- Function: carries the last gear of a wing servo and turns its arm. Stall 0.82 N m, with 82 N of side load at z 11.95. Datum: cover joint, on the axis.
- Bearings: bore 2.5 mm, z -6.7 to -4.2 (120 N); bore 5 mm, z 3.5 to 7.5 (266 N). The upper ones must lift off over the top. Between them and the gear lies a shim, 5.1 x 5.8 x 0.15 mm, which leaves 0.03 mm of end float.
- Driving pinion: 11 teeth, module 0.3, 20°, shift +0.85, 6 mm away, z -0.11 to 3.32. Ratio 28 : 11.
- On that same axis, wheels up to 8.8 mm across turn below z -0.11.
- Stop recess in the case: radius 4.5 mm, z -4.12 to -0.3. Its ends suit a stop 2.9 mm wide, opposite the pinion.
- Sensor hub: springy 2.5 mm D-bore for a flat 0.75 mm from the axis, z -7.2 to -8.7. At mid travel the flat faces away from the pinion.
- Arms: standard 25-tooth, 5 mm spline, top at z 11.9, M2.5 screw. The arm points 143° from the stop, counter-clockwise seen from above.
- 4,000 a year.

Gear, stop and spline share the stall torque, so they are one turned piece with no joint to loosen. The 208 N tooth load calls for case-hardened 16MnCr5.

Diameters step so that everything assembles from the ends. The 4.997 mm upper journal is just larger than the 4.98 mm spline, and its bearings slide off over the top. A 0.5 mm relief at 4.4 mm lies below the spline roots, so the spline tool can run out.

Under the gear the shaft is 3 mm, which passes the largest neighbouring wheel with 0.1 mm to spare. The lower bearing's 120 N at 5.5 mm gives about 250 MPa there, a modest stress for this steel.

The stop needs no added piece: four gear teeth run on downward, turned to 8 mm and milled to 2.9 mm wide. A single flat at the lower end drives the sensor. The M2.5 thread is 5 mm deep and leaves 1 mm of wall under the spline.

The model, in CadQuery:

```python
"""Output shaft. Origin: on its axis, level with the joint under the cover."""

from math import acos, cos, degrees, pi, radians, sin, tan
import cadquery as cq

COVER_H = 8
LEAD_IN = 0.3  # chamfer where one piece enters another
ARM_THREAD, ARM_PITCH, ARM_THREAD_DEPTH, ARM_DRILL_DEPTH = 2.5, 0.45, 5, 6.2
MODULE, PRESSURE_ANGLE = 0.3, 20  # 0.3 is the finest hob
PINION_TEETH, WHEEL_TEETH = (7, 8, 9, 9, 11), (27, 29, 27, 27, 28)
CENTRES = (5.1, 5.5, 5.5, 5.5, 6)
SHIFTS = (0.55, 0.55, 0.8, 0.8, 0.85)  # of the pinions; each wheel's makes up the centre distance
WHEEL_D = (8.35, 8.8, 8.45, 8.45, 8.8)
FACES = (0.6, 0.6, 0.9, 2, 3.25)  # at stall the steel flanks bear 2280 MPa at most, at the rated torque 1130
BACKLASH = (0.02, 0.02, 0.015, 0.012, 0.012)  # of each pair, before hardening; the train is run in
PINION_THINNING = (0.01, 0.01, 0.005, 0.002, 0.002)  # the pinion's share of it, which leaves its tips a land; the wheel gives the rest
PINION_PROUD = (0, 0, 0.2, 0)  # the third pinion holds the cover's web off the fourth wheel
JOURNAL_PLAY = 0.003
SHIM_T = 0.15
END_FLOAT = 0.03
DECK_Z = -4.9
STAGE_GAP = SHIM_T + END_FLOAT
STAGE_Z = [DECK_Z + SHIM_T + sum(FACES[:k]) + k * STAGE_GAP for k in range(len(FACES))]
PINION_L = [FACES[k] + STAGE_GAP + FACES[k + 1] + PINION_PROUD[k] for k in range(4)]
CEILING_Z = STAGE_Z[3] + PINION_L[3] + STAGE_GAP  # the cover over the fourth gear
SPLINE_TEETH, SPLINE_D, SPLINE_ROOT_D, SPLINE_ANGLE, SPLINE_FLOOR = 25, 4.98, 4.5, 60, 0.04
SPLINE_H, SPLINE_CHAMFER = 3.9, 0.3
UPPER_BEARING, LOWER_BEARING = (5, 8, 2), (2.5, 7, 2.5)  # bore, outside, width: two MR85 and a 692X, 240 and 129 N static
SHAFT_D = 3
RELIEF_D = 4.4
RELIEF_W = 0.5
JOURNAL_LEAD = 0.15
UPPER_JOURNAL_D, LOWER_JOURNAL_D = UPPER_BEARING[0] - JOURNAL_PLAY, LOWER_BEARING[0] - JOURNAL_PLAY
UPPER_SEAT_Z = CEILING_Z + 2 * UPPER_BEARING[2]
LOWER_BEARING_Z, SHAFT_END_Z = -6.7, -8.5
SHOULDER_Z, GEAR_TOP = LOWER_BEARING_Z + LOWER_BEARING[2], STAGE_Z[4] + FACES[4]  # the shaft floats between the inner rings
RELIEF_Z, SHAFT_TOP_Z = UPPER_SEAT_Z - END_FLOAT, COVER_H + SPLINE_H
FLAT_X, FLAT_L = 0.75, 1.5  # one flat drives the potentiometer
LUG_W, LUG_D, LUG_Z = 2.9, 8, -3.9  # four turned-down teeth of the output gear run on downward as the stop lug
ARM_ANGLE = 143
SHAFT_HOLE = 5.2


def polar(radius, angle):
    return radius * cos(radians(angle)), radius * sin(radians(angle))


def level(z):
    return cq.Workplane("XY", origin=(0, 0, z))


def involute(angle):
    return tan(angle) - angle


def tooth_outline(z, teeth, shift, backlash, tip_d, turn=0):
    """Involute spur teeth at the height z, the first one centred on the angle turn."""
    pressure = radians(PRESSURE_ANGLE)
    pitch_r, tip_r = MODULE * teeth / 2, tip_d / 2
    base_r, root_r = pitch_r * cos(pressure), pitch_r + MODULE * (shift - 1.25)
    thickness = MODULE * (pi / 2 + 2 * shift * tan(pressure)) - backlash
    foot_r = max(root_r, base_r)
    flank = [foot_r + (tip_r - foot_r) * (k / 5) ** 1.5 for k in range(6)]

    def half(r):
        return degrees(thickness / 2 / pitch_r + involute(pressure) - involute(acos(base_r / max(r, base_r))))

    outline = level(z).moveTo(*polar(root_r, turn - half(root_r)))
    for k in range(teeth):
        here, ahead = turn + 360 * k / teeth, turn + 360 * (k + 1) / teeth
        rising, falling = ([polar(r, here + side * half(r)) for r in flank] for side in (-1, 1))
        if foot_r > root_r:
            outline = outline.lineTo(*rising[0])
        outline = (
            outline.spline(rising[1:], includeCurrent=True)
            .threePointArc(polar(tip_r, here), falling[-1])
            .spline(falling[-2::-1], includeCurrent=True)
        )
        if foot_r > root_r:
            outline = outline.lineTo(*polar(root_r, here + half(root_r)))
        outline = outline.threePointArc(polar(root_r, (here + ahead) / 2), polar(root_r, ahead - half(root_r)))
    return outline.close()


def spline_groove(k, turn, inner_d, outer_d):
    """The four corners of the spline's k-th vee groove between two diameters."""
    middle = turn + 360 * (k + 0.5) / SPLINE_TEETH
    corners = ((outer_d / 2, -1), (inner_d / 2, -1), (inner_d / 2, 1), (outer_d / 2, 1))

    def half(r):
        return SPLINE_FLOOR / 2 + (r - SPLINE_ROOT_D / 2) * tan(radians(SPLINE_ANGLE / 2))

    return [polar(r, middle + side * degrees(half(r) / r)) for r, side in corners]


def wheel_teeth(stage):
    both, pressure = PINION_TEETH[stage] + WHEEL_TEETH[stage], radians(PRESSURE_ANGLE)
    working = acos(MODULE * both / 2 * cos(pressure) / CENTRES[stage])
    shifts = both * (involute(working) - involute(pressure)) / 2 / tan(pressure)
    return WHEEL_TEETH[stage], round(shifts - SHIFTS[stage], 3), round(BACKLASH[stage] - PINION_THINNING[stage], 3)


small_r, big_r, spline_r = LOWER_JOURNAL_D / 2, UPPER_JOURNAL_D / 2, SPLINE_D / 2
spline_z = RELIEF_Z + RELIEF_W
lug_h = STAGE_Z[4] - LUG_Z

gear = tooth_outline(LUG_Z, *wheel_teeth(4), WHEEL_D[4], 180 / WHEEL_TEETH[4]).extrude(GEAR_TOP - LUG_Z)

# leaves the stop lug under the gear
lug = (
    level(LUG_Z)
    .circle(LUG_D / 2)
    .extrude(lug_h)
    .intersect(level(LUG_Z).box(WHEEL_D[4], LUG_W, lug_h, centered=(False, True, False)))
)
gear = gear.cut(level(LUG_Z).circle(WHEEL_D[4]).extrude(lug_h).cut(lug))

turned = (
    cq.Workplane("XZ")
    .polyline([
        (0, SHAFT_END_Z), (small_r - LEAD_IN, SHAFT_END_Z), (small_r, SHAFT_END_Z + LEAD_IN),
        (small_r, SHOULDER_Z), (SHAFT_D / 2, SHOULDER_Z), (SHAFT_D / 2, GEAR_TOP), (big_r, GEAR_TOP),
        (big_r, RELIEF_Z), (RELIEF_D / 2, RELIEF_Z), (RELIEF_D / 2, spline_z), (spline_r, spline_z),
        (spline_r, SHAFT_TOP_Z - SPLINE_CHAMFER), (spline_r - SPLINE_CHAMFER, SHAFT_TOP_Z), (0, SHAFT_TOP_Z),
    ])
    .close()
    .revolve(360, (0, 0, 0), (0, 1, 0))
)
shaft = gear.union(turned)

grooves = level(spline_z)
for k in range(SPLINE_TEETH):
    grooves = grooves.polyline(spline_groove(k, ARM_ANGLE, SPLINE_ROOT_D, SHAFT_HOLE)).close()
shaft = shaft.cut(grooves.extrude(SHAFT_TOP_Z - spline_z))

shaft = (
    shaft.faces(">Z")
    .workplane(origin=(0, 0, SHAFT_TOP_Z))
    .cskHole(ARM_THREAD, ARM_THREAD + 2 * JOURNAL_LEAD, 90, ARM_THREAD_DEPTH)
    .faces(">Z")
    .workplane(origin=(0, 0, SHAFT_TOP_Z))
    .hole(ARM_THREAD - ARM_PITCH, ARM_DRILL_DEPTH)
)

# the flat, on the lug's side
shaft = shaft.cut(
    cq.Workplane("XY", origin=(FLAT_X, 0, SHAFT_END_Z)).box(SHAFT_D, SHAFT_D, FLAT_L, centered=(False, True, False))
)

result = shaft
```
